Please design the cover over a washing drone's body and electronics. Datum: centre of the upper plate's top face, z up.

Two hexagonal plates lie between z 0 and -51, 161 mm from centre to their sides and 170 to their cut corners. Six arms leave at those corners, every 60° from +x. They are 48 mm wide and 46 high there, with their axes at z -25.5. M3 nuts sit in the upper plate at (148, 36) and every 60° round from there. On the arm at 300° an antenna's dish, 56 mm across, stands 192 mm from centre with its underside at z 87.5.

Electronics and leads inside reach z 45. A foam gasket, 3 mm thick and 8 wide, lies on the plate round them. Its middle line is a hexagon, 115 mm to the sides and 119 toward the arms. The cover must press it to 2 mm to keep spray out (IP54).

It lives in sun, rain and detergent, and is taken off for service. We need 100 a year; a mould can be paid for.

Sun and detergent point to ASA. The cover needs features on both faces: screw wells outside and a sealing rib inside. A thermoformed sheet would need the rib bonded in, so I spend the mould here and injection mould it.

The wall is 2 mm in the skirt, but only about 1.7 in the dome's facets. The skirt flares by 3° so that it leaves the mould, which parts at the rim. Six wells, 11 mm wide at the bottom, bring short M3 screws down to a 2.5 mm floor that rests on the plate, so tightening them does not bend the dome. Their sides taper too.

The rib ends 2 mm above the plate and squeezes the 3 mm foam by a third. It is 1.2 mm wide at its edge and thickens upward by 0.6° a side. Notches open to the rim let the cover drop over the arms. The antenna's dish overhangs it by 9 mm, so it cannot go straight up: lift it 70 mm, shift it 16 mm toward +y, then lift it clear, and fit it the same way back. The faceted dome carries an arched spine from nose to tail, and four raised panels stand on the sides.

The model, in build123d:

```python
"""Canopy. Heights are above the floor; the brief's z 0 is ROOF_TOP, 625.5."""

import math
from build123d import *

ARMS = range(6)
ARM_STEP = 60  # degrees between arms
ARM_Z = 600  # arm axes above the floor
PLATE_T = 2.5
SOCKET_H = 46  # across the flats, and between the plates
SNOUT_D = 48
DECK_Z = ARM_Z - SOCKET_H / 2
ROOF_Z = ARM_Z + SOCKET_H / 2
BELLY_Z = DECK_Z - PLATE_T
ROOF_TOP = ROOF_Z + PLATE_T
CANOPY_APOTHEM = 164
CANOPY_CORNER = 173
CANOPY_WALL = 2
CANOPY_EAVE = 630  # where the skirt meets the dome
CANOPY_DRAFT = 3  # degrees that the skirt flares
CANOPY_DOME = [(CANOPY_EAVE, 1), (647, 0.87), (664, 0.67), (677, 0.44), (682, 0.28)]  # height, share of the outline
SPINE_HALF = 58
SPINE_ROWS = [(171, 633, 653), (120, 659, 674), (60, 680, 687), (0, 685, 690)]  # y, shoulder, crest
NOSE_GROOVES = (-14, 14)  # x
GROOVE_W = 3
GROOVE_DEPTH = 0.6
GROOVE_Z = (580, 660)
PANEL_ANGLES = (30, 150, 210, 330)
PANEL_W = 76
PANEL_TOP = 621
RELIEF = 2.5  # nose, tail and panels stand out by this
WELL_AT = (148, 36)  # the canopy's screw wells
WELL_D = 11
WELL_FLOOR = 2.5
WELL_H = 40
WELL_HOLE = 4
BAY_APOTHEM = 116  # a wall between the plates and a rib in the canopy shut the electronics in
BAY_CORNER = 120  # centre to the flats that face the arms
BAY_WALL = 2
BAY_RIB = (1.2, 0.6)  # width at its edge, and degrees of draft
BAY_GAP = 2  # squeezed
UP = (0, 0, 1)
RIGHT = (1, 0, 0)
ON_BASE = (Align.CENTER, Align.CENTER, Align.MIN)


def outline(points, plane=Plane.XY):
    """A sketch through (u, v) or (u, v, corner radius)."""
    with BuildSketch(plane) as sketch:
        with BuildLine():
            Polyline([p[:2] for p in points], close=True)
        make_face()
        for u, v, radius in (p for p in points if len(p) > 2):
            fillet(sketch.vertices().sort_by_distance((u, v, 0))[0], radius)
    return sketch.sketch


def turned_to(x, y, angle):
    return tuple(Vector(x, y).rotate(Axis.Z, angle))[:2]


def body_outline(apothem, corner, share=1):
    """A hexagon whose corners are cut off square to the arms."""
    half = (apothem - corner * math.cos(math.radians(ARM_STEP / 2))) / math.sin(math.radians(ARM_STEP / 2))
    return [turned_to(corner * share, side * half * share, ARM_STEP * k) for k in ARMS for side in (-1, 1)]


WELLS = [turned_to(*WELL_AT, ARM_STEP * k) for k in ARMS]


def bay_band(outer, inner, z, height, draft=0):
    """A band round the electronics, between two distances from the outside of the bay's wall; with draft it thickens upward."""
    edge = lambda grown, level: outline([(*p, 12 + grown) for p in body_outline(BAY_APOTHEM + grown, BAY_CORNER + grown)], Plane.XY.offset(level))
    with BuildPart() as band:
        for grown, side, mode in ((outer, 1, Mode.ADD), (inner, -1, Mode.SUBTRACT)):
            if draft:
                loft([edge(grown, z), edge(grown + side * height * math.tan(math.radians(draft)), z + height)], ruled=True, mode=mode)
            else:
                extrude(edge(grown, z), height, dir=UP, mode=mode)
    return band.part


def flare(z):
    """How far the canopy's sides stand out from their place at the eave."""
    return (CANOPY_EAVE - z) * math.tan(math.radians(CANOPY_DRAFT))


def flank(angle, reach):
    """The plane of a flared side that looks toward the angle; its y runs up from the eave."""
    return Plane(Rot(0, 0, angle) * Pos(reach, 0, CANOPY_EAVE) * Rot(0, 90 - CANOPY_DRAFT, 90))


def canopy_body(wall):
    """Skirt, faceted dome, side panels and the arched spine; with a wall, the room inside them."""
    foot, eave = BELLY_Z - wall, CANOPY_EAVE - wall * 0.4
    edge = lambda z: (CANOPY_APOTHEM - wall + flare(z), CANOPY_CORNER - wall + flare(z))
    half = lambda z: SPINE_HALF - wall + flare(z)
    arches = []
    for y, shoulder, crest in [(-y, *z) for y, *z in SPINE_ROWS] + SPINE_ROWS[-2::-1]:
        with BuildSketch(Plane.XZ.offset(-y * (1 - wall / SPINE_ROWS[0][0]))) as arch:
            with BuildLine():
                left, right = (-half(shoulder - wall), shoulder - wall), (half(shoulder - wall), shoulder - wall)
                Polyline(left, (-half(foot), foot), (half(foot), foot), right)
                ThreePointArc(right, (0, crest - wall * 1.1), left)
            make_face()
        arches.append(arch.sketch)
    with BuildPart() as spine:
        loft(arches)
        for angle in (90, 270):
            split(bisect_by=flank(angle, CANOPY_APOTHEM + RELIEF - wall), keep=Keep.BOTTOM)
    with BuildPart() as panel:
        low, high = (PANEL_W / 2 - wall + flare(z) for z in (foot, PANEL_TOP))
        extrude(outline([(-low, foot), (low, foot), (high, PANEL_TOP - wall, 6 - wall), (-high, PANEL_TOP - wall, 6 - wall)], Plane.YZ.offset(CANOPY_APOTHEM - 10)), 20, dir=RIGHT)
        split(bisect_by=flank(0, CANOPY_APOTHEM + RELIEF - wall), keep=Keep.BOTTOM)
    with BuildPart() as body:
        loft([outline(body_outline(*edge(eave), share), Plane.XY.offset(z - wall * (1.1 - 0.7 * share))) for z, share in CANOPY_DOME])
        loft([outline(body_outline(*edge(z)), Plane.XY.offset(z)) for z in (foot, eave)])
        add([spine.part, *[Rot(0, 0, angle) * panel.part for angle in PANEL_ANGLES]])
    return body.part


def well(d, floor):
    with BuildPart() as cones:
        with Locations([(x, y, floor) for x, y in WELLS]):
            Cone(d / 2, d / 2 + flare(CANOPY_EAVE - WELL_H), WELL_H, align=ON_BASE)
    return cones.part


def canopy_skin():
    """The body with its screw wells, and the grooves up nose and tail."""
    outside, wells = canopy_body(0), well(WELL_D, ROOF_TOP + WELL_FLOOR)
    with BuildPart() as skin:
        add(outside)
        add(wells, mode=Mode.SUBTRACT)
        low, high = (GROOVE_W / 2 + (flare(BELLY_Z) - flare(z)) / 4 for z in GROOVE_Z)
        for angle in (90, 270):
            for x in NOSE_GROOVES:
                corners = [(x - low, GROOVE_Z[0]), (x + low, GROOVE_Z[0]), (x + high, GROOVE_Z[1]), (x - high, GROOVE_Z[1])]
                extrude(outline([(u, z - CANOPY_EAVE) for u, z in corners], flank(angle, CANOPY_APOTHEM + RELIEF)), GROOVE_DEPTH, both=True, mode=Mode.SUBTRACT)
    return skin.part


rib = bay_band((BAY_RIB[0] - BAY_WALL) / 2, -(BAY_RIB[0] + BAY_WALL) / 2, ROOF_TOP + BAY_GAP, 2 * WELL_H, BAY_RIB[1])  # seals on the upper plate's gasket
skin, room = canopy_skin(), canopy_body(CANOPY_WALL) - well(WELL_D + 2 * CANOPY_WALL, ROOF_TOP) - rib
with BuildPart() as canopy:
    add(skin)
    add(room, mode=Mode.SUBTRACT)
    with Locations([(x, y, ROOF_TOP) for x, y in WELLS]):
        Cylinder(WELL_HOLE / 2, WELL_FLOOR, align=ON_BASE, mode=Mode.SUBTRACT)
    low, high = (SNOUT_D / 2 + 0.5 + flare(z) for z in (BELLY_Z, ROOF_Z))
    for k in ARMS:  # notches over the arm sockets
        plane = Plane.YZ.rotated((0, 0, ARM_STEP * k)).offset(CANOPY_CORNER)
        extrude(outline([(-low, BELLY_Z), (low, BELLY_Z), (high, ROOF_Z + 0.5, 3), (-high, ROOF_Z + 0.5, 3)], plane), 5, both=True, mode=Mode.SUBTRACT)

result = canopy.part
```
